This bracket carries the intermediate pulley shaft of a robot's wrist drive and slides to tension its belt. Origin: shaft axis, at the height of the three posts it stands on.

- Posts: Ø8.5 at the top, with M4 threads, at (−19.8, −36.9), (22.2, −29.9) and (4.2, 37.1). Adjustment: 2.5 mm each way along x.
- Bearings: two, 22 × 10 × 6, with 18 mm between them, the lower one's underside at z = 18.5. A plate on top holds them, with two M3 screws at radius 15, at 162.5° and 342.5°.
- Pinion below them: z = −1.5 to 16, Ø21 over its upper flange. Its belt leaves toward a pulley of Ø60 at (72.2, 12.1).
- A 60 mm wheel turns below z = −2.5.
- Another belt passes on the +y side at z = 19 to 28, running at −20° to x, its back 15.6 mm from the axis.
- Beside the feet, at their height: fixed posts, Ø9.6 at (19.2, 36.1) and Ø9 at (37.2, −32.9), and a Ø37 brake at (−25, 42.7), which slides with its motor, 2.5 mm each way along x.

The pinion's belt is set with 250 N and pulls up to 262 N. 4,000 a year.

Feet, a drum round the pinion and a bearing hub in one piece suit die casting in A380 at 4,000 a year. The underside, top, slots, bearing bore and the hollows in the edges of two feet are then machined.

The three feet are 5 mm thick, with slots 4.5 mm wide and 5 mm between end centres for the adjustment. From them a Ø33 drum rises round the pinion. It is open toward the large pulley, and the opening widens as the belt's two runs spread. Its radius of 11.5 mm clears the pinion's upper flange by 1 mm.

One Ø22 bore, 30 mm deep, takes both bearings, so they line up. The lower one rests on a 2 mm lip with a Ø19 hole.

At the end of the slots the other belt would come within 0.3 mm of a full round hub, so drum and hub are cut to a flat from z = 15 upward. It clears the belt by 2.6 mm, and by just under 2 at the end of the slots. The price is a wall of only 1.5 mm beside the upper bearing.

With plain round feet, the bridge would miss part of its adjustment. Toward the large pulley, the foot at (4.2, 37.1) would meet the post beside it after 1.7 mm of the 2.5, and the foot at (22.2, −29.9) would just touch its neighbour at the end. The first is therefore milled hollow to a radius of 5.3 mm about (16.7, 36.1), and the second to 5 mm about (34.7, −32.9); that leaves 0.5 mm at full travel. The other way, the first foot would clear the brake by 0.4 mm with the brake in its middle place, but overlap it by 2 mm when the brake is slid fully toward the foot. That side of the foot is therefore milled hollow too, to a radius of 19 mm about (−20, 42.7). That leaves 0.5 mm, and a wall of 1.2 mm at the slot's end, the part's thinnest place.

The part in build123d (millimetres):

```python
"""Pulley bridge."""

import math
from functools import cache
from build123d import *

OUTER_LINK = 175
CENTRE, QUILL = (0, 0), (OUTER_LINK, 0)
PITCH = {3: 0.5, 4: 0.7, 5: 0.8, 8: 1.25}
CLEAR = {3: 3.4, 4: 4.5, 5: 5.5, 8: 9}
DRILL_POINT = 140
STOCK = 0.5
DRAFT = 1.5
LEAD_IN = 0.5


def polar(radius, angles, about=CENTRE):
    return [(about[0] + radius * math.cos(math.radians(a)), about[1] + radius * math.sin(math.radians(a))) for a in angles]


def spaced(count, first=0):
    return [first + k * 360 / count for k in range(count)]


def lean(height, angle=DRAFT):
    return height * math.tan(math.radians(angle))


BELT_PITCH = 3
PITCH_LINE = 0.38
LIFT_TEETH = (32, 40)
SECOND_TEETH = (18, 64)
LIFT_BELT = 312
SECOND_BELT = 276
LIFT_Z = 38


def tip_radius(teeth):
    return teeth * BELT_PITCH / math.tau - PITCH_LINE


def belt_centres(length, teeth):
    free = length - BELT_PITCH * sum(teeth) / 2
    step = BELT_PITCH * (teeth[1] - teeth[0]) / math.pi
    return (free + math.sqrt(free ** 2 - 2 * step ** 2)) / 4


LIFT_WAY = 162.5
SECOND_WAY = 189.5
LIFT_MOTOR, = polar(belt_centres(LIFT_BELT, LIFT_TEETH), [LIFT_WAY], QUILL)
IDLER, = polar(belt_centres(SECOND_BELT, SECOND_TEETH), [SECOND_WAY], QUILL)
BRIDGE_DECK = 20
SLOT_TRAVEL = 5
BRIDGE_POSTS = [(83, -49), (125, -42), (107, 25)]
BEARING_D = 22
BEARING_WIDE = 6
BEARING_GAP = 18
BEARING_LIP = 2
BRIDGE_THICK, BRIDGE_EAR, BRIDGE_DRUM, BRIDGE_HUB, BELT_ROOM_R, BELT_ROOM_HIGH = 5, 6, 33, 28, 11.5, 16.5
BELT_FLAT, BELT_DROP = 12.5, 3  # drum and hub are cut back beside the other belt (LIFT in the names), from this far below the lower end of its pulleys' teeth
BEARING_SEAT = BELT_ROOM_HIGH + BEARING_LIP
BRIDGE_HIGH = BEARING_SEAT + 2 * BEARING_WIDE + BEARING_GAP
RETAINER_SCREWS = polar(15, spaced(2, LIFT_WAY))
RETAINER_BORE = 19
FOOT_GAP = 0.5
FOOT_NEIGHBOURS = [(16.7, 36.1, 9.6), (34.7, -32.9, 9), (-20, 42.7, 37)]  # two posts and the brake, as near as the adjustment brings them: x, y, diameter


def rod(d, z0, z1, at=(CENTRE,), mode=Mode.ADD):
    with Locations(*[(x, y, (z0 + z1) / 2) for x, y in at]):
        Cylinder(d / 2, abs(z1 - z0), mode=mode)


def bore(d, z0, z1, at=(CENTRE,)):
    rod(d, z0, z1, at, Mode.SUBTRACT)


def drafted(d, tip, root, at=(CENTRE,), angle=DRAFT, mode=Mode.ADD):
    """A cast boss or cored hole, d across at its tip and wider toward its root."""
    radii = (d / 2 + lean(abs(tip - root), angle), d / 2)
    with Locations(*[(x, y, (tip + root) / 2) for x, y in at]):
        Cone(*(radii if tip > root else radii[::-1]), abs(tip - root), mode=mode)


def turned(points, at=(CENTRE,), mode=Mode.ADD, on=Plane.XY):
    """Revolves a half section (radius, height) about each point."""
    with BuildPart() as blank:
        with BuildSketch(Plane.XZ):
            with BuildLine():
                Polyline(*points, close=True)
            make_face()
        revolve(axis=Axis.Z)
    with Locations(*[on * Pos(x, y) for x, y in at]):
        add(blank.part, mode=mode)


def tap_drill(size):
    return round(size - PITCH[size] + 0.001, 1)


def drill_depth(size, deep):
    return deep + 3 * PITCH[size]


def tapped(size, deep, at, on):
    """Blind threads that go into the plane, with the tap drill's run-out and point."""
    core, end = tap_drill(size) / 2, drill_depth(size, deep)
    turned([(0, 0), (size / 2, 0), (size / 2, -deep), (core, -deep), (core, -end), (0, -end - lean(core, 90 - DRILL_POINT / 2))], at, Mode.SUBTRACT, on)


def from_above(z):
    return Plane.XY.offset(z)


def from_below(z):
    return Plane((0, 0, z), x_dir=(1, 0, 0), z_dir=(0, 0, -1))


def moved(points, by):
    return [(x + by[0], y + by[1]) for x, y in points]


def mouth(d, z, way, at=(CENTRE,), size=LEAD_IN):
    """The lead-in of a bore that opens upward (way 1) or downward (-1) at z."""
    turned([(0, z), (d / 2 + size, z), (d / 2, z - way * size), (0, z - way * size)], at, Mode.SUBTRACT)


def hull(arcs, inset=0, z=0):
    """The outline that wraps circles (x, y, radius), given anticlockwise."""
    normals = []
    for (x0, y0, r0), (x1, y1, r1) in zip(arcs, arcs[1:] + arcs[:1]):
        normals.append(math.degrees(math.atan2(y1 - y0, x1 - x0) - math.acos((r0 - r1) / math.hypot(x1 - x0, y1 - y0))))
    spans = [polar(r - inset, (a, a + (b - a) % 360 / 2, b), (x, y)) for (x, y, r), a, b in zip(arcs, normals[-1:] + normals, normals)]
    with BuildSketch(Plane.XY.offset(z)) as outline:
        with BuildLine():
            for span, after in zip(spans, spans[1:] + spans[:1]):
                ThreePointArc(*span)
                Line(span[2], after[0])
        make_face()
    return outline.sketch


def slots(at, z0, z1):
    """Screw slots along x, by which a belt is tensioned."""
    with BuildSketch(Plane.XY.offset(z0)) as outline:
        with Locations(*at):
            SlotCenterToCenter(SLOT_TRAVEL, CLEAR[4])
    extrude(outline.sketch, z1 - z0, mode=Mode.SUBTRACT)


def about(points, origin):
    return moved(points, (-origin[0], -origin[1]))


BRIDGE_SLOTS = about(BRIDGE_POSTS, IDLER)


@cache
def bridge_body():
    """Three feet, a drum round the pinion, and the hub above it, with a flat along the other belt's near run."""
    run = LIFT_WAY - math.degrees(math.asin((tip_radius(LIFT_TEETH[1]) - tip_radius(LIFT_TEETH[0])) / math.dist(LIFT_MOTOR, QUILL)))
    step, top = LIFT_Z - BELT_DROP - BRIDGE_DECK, BRIDGE_HIGH + STOCK
    with BuildPart() as body:
        with BuildSketch(Plane.XY.offset(-STOCK)) as plan:
            for x, y in BRIDGE_SLOTS:
                add(hull([(*CENTRE, BRIDGE_HUB / 2), *[(x + end * math.copysign(SLOT_TRAVEL / 2, y), y, BRIDGE_EAR) for end in (1, -1)]]))
            straights = plan.edges().filter_by(GeomType.LINE)
            fillet(plan.vertices().filter_by(lambda v: sum(e.distance_to(v) < 0.001 for e in straights) == 2), 3)
        extrude(amount=BRIDGE_THICK + STOCK, taper=3)
        drafted(BRIDGE_DRUM, BEARING_SEAT - STOCK, -STOCK)
        drafted(BRIDGE_HUB, top, BELT_ROOM_HIGH, angle=1)
        drafted(7, top, -STOCK, RETAINER_SCREWS, 1)
        with BuildSketch(Plane.XZ.rotated((0, 0, run - 90))):
            Polygon((BELT_FLAT + lean(top - step, 1), step), (BRIDGE_DRUM, step), (BRIDGE_DRUM, top), (BELT_FLAT, top), align=None)
        extrude(amount=BRIDGE_DRUM / 2, both=True, mode=Mode.SUBTRACT)
    return body.part


@cache
def bridge_casting():
    """The drum is open toward the large pulley, as wide as the belt's two runs spread."""
    spread = (tip_radius(SECOND_TEETH[1]) - tip_radius(SECOND_TEETH[0])) / math.dist(IDLER, QUILL)
    opening = (*polar(BRIDGE_DRUM, [SECOND_WAY - 180])[0], BELT_ROOM_R + BRIDGE_DRUM * spread)
    with BuildPart() as casting:
        add(bridge_body())
        extrude(hull([(*CENTRE, BELT_ROOM_R), opening], -lean(BELT_ROOM_HIGH, 2.5), -STOCK), BELT_ROOM_HIGH + STOCK, taper=2.5, mode=Mode.SUBTRACT)
        drafted(BEARING_D - 2.5, BEARING_SEAT + STOCK, BRIDGE_HIGH + STOCK, mode=Mode.SUBTRACT)
        drafted(RETAINER_BORE - 1, BELT_ROOM_HIGH, BEARING_SEAT + STOCK, angle=3, mode=Mode.SUBTRACT)
    return casting.part


with BuildPart() as bridge:
    add(bridge_casting())
    for face in (from_below(0), from_above(BRIDGE_HIGH)):
        split(bisect_by=face, keep=Keep.BOTTOM)
    bore(BEARING_D, BEARING_SEAT, BRIDGE_HIGH)
    mouth(BEARING_D, BRIDGE_HIGH, 1)
    bore(RETAINER_BORE, BELT_ROOM_HIGH, BEARING_SEAT)
    tapped(3, 8, RETAINER_SCREWS, from_above(BRIDGE_HIGH))
    slots(BRIDGE_SLOTS, 0, BRIDGE_THICK)
    for x, y, d in FOOT_NEIGHBOURS:
        bore(d + 2 * FOOT_GAP, 0, BRIDGE_THICK, [(x, y)])

result = bridge.part
```
